At the head end of a massage chair's body, two steel side plates stand 390 mm apart between their inner faces. A removable cross member must hold them at that distance and support the back cloth. Once it and the stop screw at the upper end of each plate's track are taken off, the massage carriage can run out between the plates, so the cross member has to come away with a hex key from outside. Taking the cloth's underside as datum, each plate has two clearance holes for M5 screws, 20 and 40 mm behind it, on a line across the chair. The plates end 18 mm above that line and 55 mm behind the datum. The sitter's head and shoulders may press on the middle with 150 N. 1,500 a year, indoors.

The screws come from outside and the bar must lift away, so it carries the threads itself. I bend a strip of 5 mm S235 into a shallow channel: a web of 390 mm between the plates, and a leg of 50 mm along each plate. At 5 mm an M5 thread has six turns, with no loose nuts to drop into the mechanism.

Two screws in each leg stop it from turning, and keep the plates square to the bar. The strip is 30 mm wide and so ends 3 mm short of the plates' ends.

With 150 N in the middle and ends taken as free, 150 x 390 / 4 = 14.6 N m. On 125 mm³ that is 117 MPa, half of the yield.

The blank is laser-cut and bent with an inside radius of one thickness. The threads are cut in line after bending, so that any error in the bend doesn't shift them.

The part in build123d (millimetres):

```python
"""Head bar."""

import math
from build123d import *

PLATE_X = 195
PLATE_T = 5
HEAD_BAR_W = 30
HEAD_BAR_LEG = 50


def neighbours(points):
    return zip(points[-1:] + points[:-1], points, points[1:] + points[:1])


def rounded(points, radius=0):
    """A polygon whose corners have one radius, or each its own as a third number."""
    edges, ends = [], []
    for a, p, b in neighbours(list(points)):
        r, (a, p, b) = p[2] if len(p) > 2 else radius, (Vector(*q[:2]) for q in (a, p, b))
        back, on = (a - p).normalized(), (b - p).normalized()
        half = math.acos(back.dot(on)) / 2
        reach = r / math.tan(half)
        ends.append((p + back * reach, p + on * reach))
        if r:
            edges.append(Edge.make_three_point_arc(ends[-1][0], p + (back + on).normalized() * (r / math.sin(half) - r), ends[-1][1]))
    return facing_up(Face(Wire(edges + [Edge.make_line(p[1], b[0]) for _, p, b in neighbours(ends)])))


def facing_up(face):
    return face if face.normal_at().Z > 0 else -face


def prism(face, low, high):
    return Solid.extrude(face.moved(Pos(0, 0, low)), (0, 0, high - low))


def brick(x, y, z):
    """The box between pairs of coordinates."""
    return Solid.make_box(*(abs(b - a) for a, b in (x, y, z)), Plane((min(x), min(y), min(z))))


def allowance(angle, radius, t):
    return math.radians(angle) * (radius + k_factor(radius, t) * t)


def k_factor(radius, t):
    return 0.38 if radius <= t else 0.43 if radius <= 3 * t else 0.5


def folded(flat, t, lines, angle, radius):
    """A flat blank folded up along the lines x = const; what lies at x = 0 stays flat."""
    box, width, parts = flat.bounding_box(), allowance(angle, radius, t), []
    sheet = prism(flat, 0, t)
    strip = lambda a, b: sheet & brick((a, b), (box.min.Y - 1, box.max.Y + 1), (-1, t + 1))
    ends = [box.min.X - 1, *(x + side * width / 2 for x in sorted(lines) for side in (-1, 1)), box.max.X + 1]
    for a, b in zip(ends[::2], ends[1::2]):
        side = 0 if a < 0 < b else math.copysign(1, a)
        if not side:
            parts += strip(a, b).solids()
            continue
        root = (a if side > 0 else b) - side * width
        hinge = Axis((root, 0, t + radius), (0, -side, 0))
        parts += [s.moved(Pos(-side * width, 0, 0)).rotate(hinge, angle) for s in strip(a, b).solids()]
        for zone in strip(root, root + side * width).solids():
            span = zone.bounding_box()
            parts.append(Solid.revolve(Face(Wire.make_polygon([(root, span.min.Y, 0), (root, span.max.Y, 0), (root, span.max.Y, t), (root, span.min.Y, t)])), angle, hinge))
    return parts[0].fuse(*parts[1:]).clean()


def channel_line(half, t):
    """Where the bends of a channel lie in its blank; half is its outer half width, and the inner radius is one thickness."""
    return half - 2 * t + allowance(90, t, t) / 2


def channel_leg(half, t, out):
    """Where a point of a channel's leg, so far out from the web's outer face, lies in the blank."""
    return channel_line(half, t) + allowance(90, t, t) / 2 + out - 2 * t


def corner_list(u0, u1, v0, v1):
    return [(u0, v0), (u1, v0), (u1, v1), (u0, v1)]


def head_bar_blank():
    end = channel_leg(PLATE_X, PLATE_T, HEAD_BAR_LEG)
    return rounded(corner_list(-end, end, -HEAD_BAR_W / 2, HEAD_BAR_W / 2), 4)


with BuildPart() as bar:
    add(folded(head_bar_blank(), PLATE_T, [side * channel_line(PLATE_X, PLATE_T) for side in (-1, 1)], 90, PLATE_T))
    with Locations(*(Pos(0, 0, out) * Rot(0, 90, 0) for out in (20, 40))):
        Cylinder(2.5, 2 * PLATE_X, mode=Mode.SUBTRACT)

result = bar.part
```
